This is the load floor of a small tracked carrier: it carries a hopper stand and a blower, and covers the front part of the tracks. Quantity 30 a year.

Measure from the front edge and the centreline, with left positive; the top is the height datum.

- Two cross bearers, 40 mm wide, support it at 233 and 718 back. M8 bolts go through at ±120.
- The stand's four feet are over the bearers, with M8 bolts at ±278 and ±305.
- Blower skids: M8 bolts at 161 and −131, each at 546 and 626 back.
- A 28 mm tube frame lands on top at ±363, 783 back. It is welded on, and so is the sheet headboard between its legs.
- Chassis uprights begin at 806 back; the tracks' tops are 132 mm down.

The full stand weighs 2,000 N, the blower about 100 N. The machine must pass an 850 mm opening. Crews want to tie kit to the sides. Acid dust and water collect here.

The stand's feet are over the bearers, so its 2,000 N goes almost straight down and the sheet mainly has to stay flat between supports 485 mm apart. I use 3 mm S235, laser-cut and folded, and powder coated only after the tube frame and headboard are welded on, so that no weld burns the coat.

The deck is 760 mm wide, which covers the tracks' full width and leaves 90 mm in the opening. It is 800 mm long and ends 6 mm ahead of the chassis uprights.

All four edges are folded down to a depth of 34 mm. That stiffens the long free edges, puts no lip in the way of water running off, and stays well above the tracks. The flanges stop short of the corners, so each can be folded without meeting its neighbour.

Every M8 bolt has a 9 mm hole. Each side flange also has two 14 mm lashing holes, at 95 and 542 mm from the front.

The model, in CadQuery:

```python
"""Deck. The origin is the middle of the sheet's underside, 400 behind the front edge and 3 below the top; x runs to the left, y backwards, z up."""

import cadquery as cq

HANDS = (1, -1)  # left, right
CLEAR = {6: 6.6, 8: 9, 10: 11, 12: 13.5, 16: 17.5}  # ISO 273 medium
DECK_W = 760
DECK_L = 800
DECK_EDGE = 34
DECK_T = 3
LASHING_Y, LASHING_D = (95, 542), 14
DECK_BOLT_X = 120
POST_Y = (233, 718)
FOOT_BOLT_X = (305, 278)
BLOWER_X = 15
SKID_X = 146
SKID_BOLT_Y = (546, 626)


def channel(plane, across, along, drop, t):
    """A sheet with both edges folded down, across wide over its flanges; the bends have an inner radius of t."""
    return (
        cq.Workplane(plane)
        .moveTo(-across / 2, -t - drop)
        .lineTo(-across / 2, -t)
        .tangentArcPoint((2 * t, 2 * t))
        .lineTo(across / 2 - 2 * t, t)
        .tangentArcPoint((2 * t, -2 * t))
        .lineTo(across / 2, -t - drop)
        .lineTo(across / 2 - t, -t - drop)
        .lineTo(across / 2 - t, -t)
        .tangentArcPoint((-t, t))
        .lineTo(-across / 2 + 2 * t, 0)
        .tangentArcPoint((-t, -t))
        .lineTo(-across / 2 + t, -t - drop)
        .close()
        .extrude(along / 2, both=True)
    )


BEARER_HOLES = [hand * x for hand in HANDS for x in (DECK_BOLT_X, *FOOT_BOLT_X)]
SKID_BOLTS = [(BLOWER_X + hand * SKID_X, y) for hand in HANDS for y in SKID_BOLT_Y]

width, length, drop = DECK_W - 4 * DECK_T, DECK_L - 4 * DECK_T, DECK_EDGE - 2 * DECK_T

# The flanges stop short of the corners, which stay open
deck = channel("XZ", DECK_W, length, drop, DECK_T).union(channel("YZ", DECK_L, width, drop, DECK_T))

bolts = [(x, y) for x in BEARER_HOLES for y in POST_Y] + SKID_BOLTS
bolt_holes = (
    cq.Workplane("XY")
    .pushPoints([(x, y - DECK_L / 2) for x, y in bolts])
    .circle(CLEAR[8] / 2)
    .extrude(DECK_T)
)
lashing_holes = (
    cq.Workplane("YZ")
    .pushPoints([(y - DECK_L / 2, -DECK_T - drop / 2) for y in LASHING_Y])
    .circle(LASHING_D / 2)
    .extrude(DECK_W / 2, both=True)
)

result = deck.cut(bolt_holes).cut(lashing_holes)
```
